A crate-carrying robot has two identical cross walls on its steel base, one ahead of the drive motors and one behind. Measure x inward from the wall's inner face, y from the robot's centre line and z from the base's top.

- Welded to the base, and to two 2 mm ribs that end on x = 0 at y = ±110 to ±112, up to z = 156.
- Holds the plastic shell, whose underside lies at z = 270.5, by M4 screws from above at x = 15, y = ±135.
- Lets cables cross at z = 175 to 245, up to 115 mm from the centre line.
- The front wall takes a grommet for a 20 mm hole at y = 133, z = 148, on the robot's left.
- Swinging wheel arms pass the front wall at y = ±160. On the rear wall a switch plate is welded to one end at y = 157.
- It carries the shell but no crate load.
- 400 a year.

The wall is welded to the steel base and ribs, so it is 2 mm S235, laser-cut and bent once.

It is 314 mm wide. That meets the switch plate at 157 mm and leaves 3 mm to the wheel arms. The top is turned inward as a 30 mm flange, which gives the shell screws a seat with clinch nuts beneath and stiffens the upper edge.

The upper window, 250 x 82 mm, passes the cables. It starts at z = 168, 12 mm above the ribs, so their welds keep whole metal. Some 32 mm of web remains at each side and 20 mm above. A lower window of 170 x 120 mm takes out 0.3 kg and stays 25 mm clear of the ribs.

The 20 mm hole is cut on both sides, though only one takes a grommet. The blank is then symmetrical and can be bent either way up.

The model, in build123d:

```python
"""Bulkhead. Stands across the base between the wheel arms; its flange carries the shell's top. The web starts at x = 0 and the flange points to -x."""

from build123d import *

BOTH = (-1, 1)  # right and left, or rear and front
CLINCH = {3: 4.2, 4: 5.4, 5: 6.4, 6: 8.7}
SHEET = 2
PLATE = 4
SHELL_TOP = 318
WALL = 3.5
SKIRT_SCREW_X = 143
RIM_SCREW_Y = 135
BASE_Z = 40
FLOOR_Z = BASE_Z + PLATE
BULKHEAD_X, BULKHEAD_HALF, BULKHEAD_FLANGE = 158, 157, 30
FEED_Y, FEED_Z, FEED_GROMMET = 133, 192, 20  # where the supply leads pass a bulkhead
RIM_Z = SHELL_TOP - WALL


def rounded(points):
    """A face through corners (x, y) or (x, y, radius)."""
    turn = sum(a[0] * b[1] - b[0] * a[1] for a, b in zip(points, [*points[1:], points[0]]))
    with BuildSketch() as shape:
        Polygon(*[p[:2] for p in (points if turn > 0 else points[::-1])], align=None)
        for x, y, *radius in points:
            if radius and radius[0]:
                fillet(shape.vertices().sort_by_distance((x, y, 0))[0], radius[0])
    return shape.sketch


def bent(points, t, radii=None):
    """The section of bent sheet: one face runs through the points, and the metal lies to its left."""
    line = [Vector(*p) for p in points]
    ways = [(b - a).normalized() for a, b in zip(line, line[1:])]
    lefts = [Vector(-w.Y, w.X) for w in ways]
    face, back = [], []
    for k, p in enumerate(line):
        a, b = lefts[max(k - 1, 0)], lefts[min(k, len(lefts) - 1)]
        q, near, far = p + (a + b) * (t / (1 + a.dot(b))), 0, 0
        if 0 < k < len(ways):
            r = radii[k - 1] if radii else t
            near, far = (r + t, r) if a.cross(b).Z > 0 else (r, r + t)
        face.append((p.X, p.Y, near))
        back.append((q.X, q.Y, far))
    return rounded(face + back[::-1])


top = RIM_Z - FLOOR_Z
with BuildPart() as bulkhead:
    extrude(Plane.XZ * bent([(SHEET, 0), (SHEET, top), (-BULKHEAD_FLANGE, top)], SHEET), BULKHEAD_HALF, both=True)
    with BuildSketch(Plane.YZ):
        with Locations((0, 85)):  # saves weight
            RectangleRounded(170, 120, 15)
        with Locations((0, 209)):  # way for the motor cables and the harnesses
            RectangleRounded(250, 82, 15)
        with Locations(*((sy * FEED_Y, FEED_Z - FLOOR_Z) for sy in BOTH)):
            Circle(FEED_GROMMET / 2)
    extrude(amount=SHEET, mode=Mode.SUBTRACT)
    with Locations(*((SKIRT_SCREW_X - BULKHEAD_X, sy * RIM_SCREW_Y, top) for sy in BOTH)):
        Hole(CLINCH[4] / 2, 2 * SHEET)

result = bulkhead.part
```
